- Pushes a host cage's sprung tongue down off a fixed post, so that a plug-in module can be withdrawn.
- Datum (mm): y from the module's front, z from the nose underside.
- Channel: 4.5 wide, floor z 0.6, roof z 1.95 at the rear. A window 3.9 wide opens the floor from y 0.65 to 4.7.
- Post: front face y 11.5, 2.0 wide, tip at z 0.95. The tongue must be held below that tip, and left alone at rest, when nothing may reach past y 10.
- Drive: a crank of 0.8 wire, 1.4 deep, turning about y 1.1, z 1.6. At rest it hangs down, an open loop. It swings rearward through 92°.
- Return spring: 1.6 outside, 1.1 inside, axis at z 1.45 in a pocket 1.8 wide with its roof at z 2.4, seat at y 8.4, force 0.6 to 3.1 N; must be held in line.
- 500,000 a year.

The crank alone moves a flat face by 1.4. From a rest position short of y 10 that does not reach the post at 11.5. So the slider has a beak, 0.8 long, that passes through the crank's loop. The crank pushes the head first and then climbs the beak, for 2.2 in all.

Two prongs, 1.0 wide and 2.3 apart, pass on both sides of the post. They end at y 9.8 at rest and 12.0 when pushed. Their ramps rise 0.95 over 1.15 and wedge the tongue down. The body is 1.25 thick, so with its play of 0.05 taken up the underside holds the tongue 0.25 past the post's tip.

The head hangs 0.55 into the floor's window to meet the crank. A nib, 0.6 wide, stands inside the spring.

It is die cast in zinc and nickel-plated, because beak, head, nib and ramps come from one shot, with no undercut.

The model, in FreeCAD:

```python
"""Latch slider. The crank pushes its head, then its beak; its prongs wedge the cage's tongue off the post.

y = 0 is the head's front face, at y 1.5 in the module at rest; z = 0 is the slider's underside, at z 0.65 in the module.
"""

import math

import FreeCAD as App
import Part
from FreeCAD import Vector

PLAY = 0.05
DRAFT = 0.5
WIRE_D = 0.8
SLIDER_W, SLIDER_T, SLIDER_L, PRONG_W = 4.3, 1.25, 8.3, 1.0
RAMP_L, PRONG_TIP = 1.15, 0.3  # at rest the ramps lie within the flare of the cage's tongue; pushed out, they hold it 0.25 past the post
HEAD_W, HEAD_L, HEAD_H = 3.5, 0.9, 0.55
BEAK_W, BEAK_L, BEAK_TIP, BEAK_FOOT = 1.0, WIRE_D, 0.35, 0.15  # it reaches through the crank, which climbs it
BAR_L, BAR_R, NIB_W, NIB_L, NIB_H = 1.3, 0.3, 0.6, 0.6, 0.8  # the nib stands in the spring

SLOPE = math.tan(math.radians(2 * DRAFT))


def block(y, length, width, height):
    """A block centred on y that hangs from the slider's top and narrows downwards."""
    wires = []
    for depth in (0, height):
        dx = width / 2 - depth * SLOPE
        dy = length / 2 - depth * SLOPE
        z = SLIDER_T - depth
        wires.append(Part.makePolygon([
            Vector(-dx, y - dy, z),
            Vector(dx, y - dy, z),
            Vector(dx, y + dy, z),
            Vector(-dx, y + dy, z),
            Vector(-dx, y - dy, z),
        ]))
    return Part.makeLoft(wires, True, True)


def profile(points, width):
    """An outline of (y, z) seen from the side, extruded to a width."""
    corners = [Vector(-width / 2, y, z) for y, z in points]
    return Part.Face(Part.makePolygon(corners + corners[:1])).extrude(Vector(width, 0, 0))


def gap_outline(depth):
    """The outline of the gap at a depth below the slider's top."""
    r = BAR_R + depth * SLOPE
    x = SLIDER_W / 2 - PRONG_W - BAR_R
    y = BAR_L + BAR_R
    z = SLIDER_T - depth
    end = SLIDER_L + 1
    up = Vector(0, 0, 1)
    return Part.Wire([
        Part.makeCircle(r, Vector(-x, y, z), up, 180, 270),
        Part.makeLine(Vector(-x, y - r, z), Vector(x, y - r, z)),
        Part.makeCircle(r, Vector(x, y, z), up, 270, 360),
        Part.makeLine(Vector(x + r, y, z), Vector(x + r, end, z)),
        Part.makeLine(Vector(x + r, end, z), Vector(-x - r, end, z)),
        Part.makeLine(Vector(-x - r, end, z), Vector(-x - r, y, z)),
    ])


slider = block(SLIDER_L / 2, SLIDER_L, SLIDER_W, SLIDER_T)

# the gap between the prongs, open at their tips
gap = Part.makeLoft([gap_outline(0), gap_outline(SLIDER_T)], True, True)
slider = slider.cut(gap)

ramps = profile([(SLIDER_L - RAMP_L, 0), (SLIDER_L, 0), (SLIDER_L, SLIDER_T - PRONG_TIP)], SLIDER_W)
head = block(HEAD_L / 2, HEAD_L, HEAD_W, SLIDER_T + HEAD_H)
nib = block(BAR_L, 2 * NIB_L, NIB_W, NIB_H)
beak = profile([(PLAY, -BEAK_FOOT), (PLAY, SLIDER_T), (-BEAK_L, SLIDER_T), (-BEAK_L, SLIDER_T - BEAK_TIP)], BEAK_W)

result = slider.cut(ramps).fuse(head).fuse(nib).fuse(beak).removeSplitter()
Part.show(result)
```
